- Closes the output end of a 57 mm stepper motor, carries its front bearing and bolts it to the machine.
- Datum: mounting face, z = 0, rearward positive.
- Machine: NEMA 23, 57 mm square, four 5 mm holes on a 47.14 mm square, pilot 38.1 x 1.6 mm.
- Bearing: 22 mm outside, from z = 2 to 9; its outer ring must not creep. The 8 mm shaft passes through.
- Motor shell: front face at z = 4.5, bore 52 H7. Bearing and bore must share one axis, since the rotor's air gap is 0.08 mm.
- Four M3 tie screws arrive from behind on a 28.2 mm radius at 60°, 150°, 240° and 330°; tips at z = 0.5. A 2 mm dowel at (12, -26) clocks the shell.
- Room: to z = 12 within 16 mm of the axis, to z = 7.4 outside that.
- Loads: 99 N radial and 45 N forward at the bearing; 1.5 N m on the flange.
- Dry indoor air; 6,000 a year.

The bearing, the shell and the machine all centre on this part, so it needs a few accurate diameters on a body that can be rough. At 6,000 a year that is a die casting in A380, turned only where it mates.

The bearing seat (22.02 mm) and the spigot (51.99 mm, 2.5 mm long) are cut in one chucking, which keeps the rotor central in its 0.08 mm gap. The pilot is then turned from the spigot. The seat leaves 0.02 mm for adhesive, which stops the bearing's outer ring from creeping.

Between bearing boss and spigot the casting is hollowed, down to a 2.2 mm floor outside the pilot. Four ribs on the diagonals tie the boss to the rim, toward the fixing holes, and carry the 99 N outward. The flange is 4.5 mm thick and tapped right through, so each tie screw engages about 4 mm. The shaft's hole is 9.2 mm at its narrowest and clears the shaft all round.

The part in CadQuery (millimetres):

```python
"""Front cap."""

import math
import cadquery as cq

FRAME = 57
FLANGE_T, FLANGE_R = 4.5, 2
FIXING_PITCH, FIXING_D = 47.14, 5  # NEMA 23 hole pattern
PILOT_D, PILOT_H = 38.1, 1.6  # NEMA 23 pilot
FRONT_BORE = 52
CAP_PLAY, SPIGOT_PLAY = 0.01, 0.04  # on the g6 spigot that centres the bearing in the shell, and on the pilot
SPIGOT_L = 2.5
LEAD_IN = 0.4
STOCK, ROOT_R = 0.4, 0.8  # left on the casting for machining; at the roots of its ribs
TIE_R = 28.2
TIE_ANGLE = 60
DOWEL_AT = (12, -26)
DOWEL_TIGHT = 1.98
BEARING_W = 7
FRONT_SEAT_D = 22.02
FRONT_BEARING_Z = 2


def polar(r, angle):
    return r * math.cos(math.radians(angle)), r * math.sin(math.radians(angle))


def circle_of(r, first, count):
    return [polar(r, first + 360 * k / count) for k in range(count)]


FIXINGS = circle_of(FIXING_PITCH / math.sqrt(2), 45, 4)
TIES = circle_of(TIE_R, TIE_ANGLE, 4)


def turned(points):
    """A half section (radius, z), revolved about Z."""
    return cq.Workplane("XZ").polyline(points).close().revolve(360, (0, 0, 0), (0, 1, 0))


def spigot_cut(d, face, length):
    """What is turned away round a spigot; a negative length points to the front."""
    way, r, end = math.copysign(1, length), d / 2, face + length
    return turned([(r, face), (FRAME, face), (FRAME, end + way), (r - LEAD_IN - 1, end + way), (r, end - way * LEAD_IN)])


def seat_cut(d, mouth, depth):
    """A bored seat with its lead-in; a negative depth runs to the front."""
    way, r = math.copysign(1, depth), d / 2
    return turned([(0, mouth - way), (r + LEAD_IN + 1, mouth - way), (r, mouth + way * LEAD_IN), (r, mouth + depth), (0, mouth + depth)])


FRONT_BOSS_Z = FRONT_BEARING_Z + BEARING_W + 1


def is_rib_root(edge):
    """Edges where the diagonal ribs meet the floor and the walls, without the long edges along their tops."""
    c = edge.Center()
    on_rib = 13 < math.hypot(c.x, c.y) < 24 and abs(abs(c.x) - abs(c.y)) < 2 and 2 < c.z < 6.1
    return on_rib and (c.z < 5.9 or edge.Length() < 3)


def front_cap_casting():
    back, top, seat = FLANGE_T + STOCK, FLANGE_T + SPIGOT_L, FRONT_BEARING_Z + STOCK
    pilot, spigot, nose, boss = PILOT_D / 2 + STOCK, FRONT_BORE / 2 + STOCK, -PILOT_H, FRONT_BOSS_Z
    flange = (
        cq.Workplane(cq.Plane((0, 0, back), (1, 0, 0), (0, 0, -1)))
        .placeSketch(cq.Sketch().rect(FRAME, FRAME).vertices().fillet(FLANGE_R))
        .extrude(back + STOCK, taper=2)
        .cut(cq.Workplane("XY").circle(25).extrude(2 * FLANGE_T, both=True))
    )
    # Pilot, bearing boss and spigot, cored out between them
    points = [(4.6, nose), (pilot, nose), (pilot + 0.1, -STOCK), (spigot + 0.1, -STOCK), (spigot + 0.1, back), (spigot - 0.1, top),
              (23.4, top), (23, 2.2), (14.3, 2.2), (13.8, boss), (10.7, boss), (10.25, seat), (8.8, seat), (8.6, 1), (4.9, 1)]
    section = (
        cq.Sketch()
        .polygon([*points, points[0]])
        .vertices(cq.selectors.BoxSelector((14, 2, -1), (23.2, 2.3, 1)))
        .fillet(1)
    )
    core = cq.Workplane("XZ").placeSketch(section).revolve(360, (0, 0, 0), (0, 1, 0))
    # Ribs
    ribs = (
        cq.Workplane("XY", origin=(0, 0, 2))
        .polarArray(18.7, 45, 360, 4)
        .rect(11, 2.4)
        .extrude(4, taper=5)
    )
    return flange.union(core).union(ribs).edges().filter(is_rib_root).fillet(ROOT_R)


part = (
    front_cap_casting()
    .cut(spigot_cut(PILOT_D - SPIGOT_PLAY, 0, -PILOT_H))
    .cut(spigot_cut(FRONT_BORE - CAP_PLAY, FLANGE_T, SPIGOT_L))
    .cut(seat_cut(FRONT_SEAT_D, FRONT_BOSS_Z, FRONT_BEARING_Z - FRONT_BOSS_Z))
)

result = (
    part.copyWorkplane(cq.Workplane("XY", origin=(0, 0, FLANGE_T)))
    .pushPoints(FIXINGS)
    .hole(FIXING_D)
    .pushPoints(TIES)
    .hole(3)
    .pushPoints([DOWEL_AT])
    .cskHole(DOWEL_TIGHT, DOWEL_TIGHT + 0.4, 90)
)
```
